An interlock in our breaker's truck senses its position by a notched rod, which lifts a vertical feeler. We need the block that guides both and ends the truck's travel. Heights count from the rod's axis, depths from the front edge of the plate that carries the block.

- Rod: 20 mm, sliding 450 mm fore and aft.
- Feeler: 16 mm, square over the rod at depth 12.5 mm, midway across the plate's recess, lifted 10 mm. A bar rests on its top, at height 49 when down.
- Carrying plate: 6 mm, from height 14 to 20, with a recess 30.2 mm wide and 25 mm deep, open to the front.
- Floor plate above: an opening of 34 x 29 mm round the block, at height 25 to 29.
- Stops: at one end an 8 mm thick arm on the rod's axis meets the front at depth 0. At the other, an upright 8 mm pin, 26 mm long, meets the rear; arm and pin stand 475 mm apart.
- Rails: 23 mm below the axis.

A forced crank presses with up to 8 kN. Make 800 a year.

Arm and pin are 475 mm apart and the travel is 450 mm, so the block has to be 25 mm deep. It is sawn from S355 flat bar, 30 mm wide to suit the recess and 61 mm high, then welded in and zinc plated with the carriage.

The rod's bore is 20.5 mm, loose enough for a long rod that is also held by its beam. The feeler's 16 mm hole is reamed and runs down into that bore. The block rises through the floor to height 45, 4 mm short of the bar, which gives the feeler about 35 mm of guide above the rod.

At the front stop the arm bears on the two 4.75 mm walls beside the bore: 8,000 / (2 x 4.75 x 8) = 105 MPa. At the rear the pin laps the block by under 3 mm at each end; whether that holds 8 kN is to be tested. Its foot clears the rails by 7 mm.

The part in build123d (millimetres):

```python
"""Feeler block. Z = 0 lies 25 above the rod's axis; Y = 0 is the middle of the block's depth, 12.5 behind the plate's front edge, and +Y points to the rear."""

from math import acos, sin, tan
from build123d import *

Y = (0, 1, 0)
DOWN = (0, 0, -1)
STANDING = (Align.CENTER, Align.CENTER, Align.MIN)
RACK_Z = -25
RACK_D = 20
FEELER_D = 16
FEELER_BLOCK_W = 30
FEELER_BLOCK_D = 25
FEELER_BLOCK_ZS = (-41, 20)


def outline(*corners):
    """A face through corners (u, v), or (u, v, radius) where the corner is rounded."""
    if sum(a[0] * b[1] - b[0] * a[1] for a, b in zip(corners, corners[1:] + corners[:1])) < 0:
        corners = corners[::-1]
    runs = []
    for before, corner, after in zip(corners[-1:] + corners[:-1], corners, corners[1:] + corners[:1]):
        at = Vector(corner[:2])
        if len(corner) == 2:
            runs.append((at,))
            continue
        back, on = (Vector(before[:2]) - at).normalized(), (Vector(after[:2]) - at).normalized()
        half, radius = acos(back.dot(on)) / 2, corner[2]
        runs.append((at + back * radius / tan(half), at + (back + on).normalized() * (radius / sin(half) - radius), at + on * radius / tan(half)))
    edges = []
    for run, following in zip(runs, runs[1:] + runs[:1]):
        if len(run) == 3:
            edges.append(Edge.make_three_point_arc(*run))
        if (following[0] - run[-1]).length > 1e-6:
            edges.append(Edge.make_line(run[-1], following[0]))
    return Face(Wire(edges))


def oblong(u0, u1, v0, v1, *radius):
    return outline((u0, v0, *radius), (u1, v0, *radius), (u1, v1, *radius), (u0, v1, *radius))


def slab(sketch, z0, z1, mode=Mode.ADD, on=Plane.XY):
    """Extrudes a sketch from z0 to z1 above the plane."""
    extrude(on.offset(z0) * sketch, amount=z1 - z0, dir=on.z_dir, mode=mode)


def drill(d, depth, along, *places):
    """Holes from each place along one direction."""
    with Locations(*(Plane(place, z_dir=along).location for place in places)):
        Cylinder(d / 2, depth, align=STANDING, mode=Mode.SUBTRACT)


low, high = FEELER_BLOCK_ZS
with BuildPart() as p:
    slab(oblong(-FEELER_BLOCK_W / 2, FEELER_BLOCK_W / 2, -FEELER_BLOCK_D / 2, FEELER_BLOCK_D / 2), low, high)
    drill(RACK_D + 0.5, FEELER_BLOCK_D, Y, (0, -FEELER_BLOCK_D / 2, RACK_Z + 0.1))
    drill(FEELER_D, high - RACK_Z, DOWN, (0, 0, high))

result = p.part
```
